Please design the short vertical shaft that takes a belt pulley's drive into a strain wave reducer. Heights are from the reducer's rear face, up positive.

- Floating bearing 686 (6 × 13 × 5): 12.5 to 17.5 mm, pressed on beforehand.
- Wave generator: 8 mm bore, rear face at 0.5 mm, two M3 set screws at 3.2 mm height, 90° apart.
- Lip seal 12 × 16 × 3: 0 to −3 mm. Its lip points up and runs on the shaft between −0.3 and −1 mm.
- Locating bearing 688 (8 × 16 × 5): −4 to −9 mm. Its outer ring is fixed; the inner one must be clamped.
- Pulley: 8 mm bore with a flat 3.5 mm from the centre, −9 to −14.5 mm. An M3 screw with a washer holds it from below; the washer's upper face is at −12.5 mm.

The shaft goes in from above, unseen, against the seal's lip. It turns at up to 5,390 rpm with about 0.3 N m, in grease. Yearly need: 4,000.

Torque is trivial here; seats and seal decide the shape. The seal's 12 mm land also makes the collar on which the wave generator stands. Below it, a 30° cone runs down to 9.6 mm, so the shaft opens the lip without turning it over. The cone's small end is the shoulder for the locating bearing's inner ring, which the pulley clamps from below.

I turn it from heat-treated 42CrMo4 bar, 29.8 mm long. The land is hardened against wear by the lip, then land and seats are ground. The 6 mm journal is 6.004 mm for a tight ring. The 8 mm seats are 7.992 mm, so bearing, wave generator and pulley slide on.

Two milled flats take the set screws and one drives the pulley. The lower end stops at −12.3 mm, 0.2 mm short of the washer, so the M3 screw clamps the pulley and not the shaft's end.

The model, in CadQuery:

```python
"""Input shaft. Carries the pulley of axis 5 on a flat, and the wave generator on two.

z points up, but the reducer's rear face, the brief's zero, lies at z = -43.
"""

from math import radians, tan
import cadquery as cq

SMALL_LEAD_IN = 0.3
JOURNAL = 0.004
SLIDING = 0.008  # off the diameter of the 8 mm seats, to the middle of g5
PITCH = {2.5: 0.45, 3: 0.5, 4: 0.7, 5: 0.8}
DRILL_POINT = 140
SET_SCREW_Z = 3.2  # the height of the set screws over the reducer's rear face
CAM_Z = 0.5
SET_SCREW_ANGLES = (-45, 45)
SHAFT_D = 8
SHAFT_FLAT = 3.5
SHAFT_THREAD = 7
REDUCER_5_Z = -43
UPPER_BEARING = (6, 13, 5)
INPUT_SEAL = (12, 16, 3)
SNAP_RING = (14.2, 16.8, 1)
SNAP_RING_Z = REDUCER_5_Z - INPUT_SEAL[2] - SNAP_RING[2]
ABUTMENT_D = 9.6
SEAL_LEAD_IN = 2.1  # a cone of 30 degrees to ISO 6194-1, as the shaft enters its seal against the lip
PULLEY_Z = -57.5
END_WASHER = (12, 2)
INPUT_END_Z, FLAT_W = PULLEY_Z + END_WASHER[1] + 0.2, 4
DRUM_FOOT = -30.5


def turned(profile):
    """A profile of (radius, height) revolved about the z axis."""
    return cq.Workplane("XZ").polyline(profile).close().revolve(360, (0, 0), (0, 1))


def shaft_flat(angle, z0, z1):
    """The room of a flat on a drive shaft."""
    return (
        cq.Workplane("XY")
        .box(1, SHAFT_D, z1 - z0, centered=(False, True, False))
        .translate((SHAFT_FLAT, 0, z0))
        .rotate((0, 0, 0), (0, 0, 1), angle)
    )


def end_screw_hole(d, depth):
    """The room of the tapped hole that runs up from the pulley's end."""
    drill, deep = d - PITCH[d], depth + 3 * PITCH[d]
    point = drill / 2 * tan(radians(90 - DRILL_POINT / 2))
    return turned([
        (0, INPUT_END_Z),
        (d / 2, INPUT_END_Z),
        (d / 2, INPUT_END_Z + depth),
        (drill / 2, INPUT_END_Z + depth),
        (drill / 2, INPUT_END_Z + deep),
        (0, INPUT_END_Z + deep + point),
    ])


def input_shaft_profile():
    """From the upper journal down to the pulley's end, as (radius, z)."""
    upper, shaft, collar, c = (UPPER_BEARING[0] + JOURNAL) / 2, (SHAFT_D - SLIDING) / 2, INPUT_SEAL[0] / 2, SMALL_LEAD_IN
    top, cam = DRUM_FOOT + UPPER_BEARING[2], REDUCER_5_Z + CAM_Z
    return [(upper - c, top), (upper, top - c), (upper, DRUM_FOOT), (shaft - c, DRUM_FOOT), (shaft, DRUM_FOOT - c), (shaft, cam), (collar, cam),
            (collar, SNAP_RING_Z + SEAL_LEAD_IN), (ABUTMENT_D / 2, SNAP_RING_Z), (shaft, SNAP_RING_Z), (shaft, INPUT_END_Z + c), (shaft - c, INPUT_END_Z)]


profile, screws = input_shaft_profile(), REDUCER_5_Z + SET_SCREW_Z
shaft = turned([(0, profile[0][1]), *profile, (0, INPUT_END_Z)])
for angle in SET_SCREW_ANGLES:
    shaft = shaft.cut(shaft_flat(angle, screws - FLAT_W / 2, screws + FLAT_W / 2))
shaft = shaft.cut(shaft_flat(SET_SCREW_ANGLES[0], INPUT_END_Z, INPUT_END_Z + FLAT_W))
shaft = shaft.cut(end_screw_hole(3, SHAFT_THREAD))

result = shaft
```
